A wheel hub is held on its axle by one central M8 screw, which also holds a plastic cover disc. This part goes between them, so that the screw's force reaches the hub without squeezing the plastic. Datum is the hub's outer face, 36 mm across with a 20 mm bore; the axle ends 0.5 mm below it. The bore's keyway, 6 mm wide and reaching 12.8 mm from the axis, is open at this face. The disc's back stands 3 mm out from the datum. Its floor there is 3 mm thick and has a 12.2 mm hole. A 16 mm washer under the screw's head closes the stack. The wheel pulls outward with up to 410 N in turns. Mud, water and repeated wheel changes are normal. Make 80 a year.

Plastic creeps under a screw, and a wheel held through it would work loose. So I give the washer a sleeve that passes through the disc. The screw's washer lands on the sleeve's end, and the disc is merely kept in place.

The flange is 30 mm across and 3 mm thick. It overlaps the hub's 20 mm bore by nearly 5 mm, and the keyway by about 2 mm, and puts the disc at its stated distance. The sleeve is 12 mm in diameter, for the 12.2 mm hole, and 3 mm long, equal to the disc's floor. The 8.4 mm bore clears the M8 screw.

The wheel's 410 N is only 7 MPa in the sleeve. The weak point is the flange, which bridges the hub's bore unsupported; it, not the screw, limits the tightening torque. At a yield strength of 190 MPa it gives way under about 8.5 kN, which the screw reaches at some 14 N m. So tighten the screw to 8 N m: that clamps the hub with about 5 kN, twelve times the wheel's pull.

Stainless 303 turns well from bar and needs no coating that wheel changes would wear off. After parting off, the back is faced in soft jaws.

The model, in OpenSCAD:

```openscad
// End washer. Its sleeve carries the axle screw's force past the plastic disc

$fn = 96;

end_washer_d = 30;
end_washer_t = 3;
end_sleeve_d = 12;
disc_floor = 3;
end_washer_l = end_washer_t + disc_floor;
end_washer_profile = [
    [end_washer_d / 2, 0],
    [end_washer_d / 2, end_washer_t - 0.5],
    [end_washer_d / 2 - 0.5, end_washer_t],
    [end_sleeve_d / 2, end_washer_t],
    [end_sleeve_d / 2, end_washer_l - 0.3],
    [end_sleeve_d / 2 - 0.3, end_washer_l]
];
end_washer_bore = 8.4;

module washer() {
    rotate_extrude()
        polygon(concat(
            [[end_washer_bore / 2, 0]],
            end_washer_profile,
            [[end_washer_bore / 2, end_washer_l]]
        ));
}

washer();
```
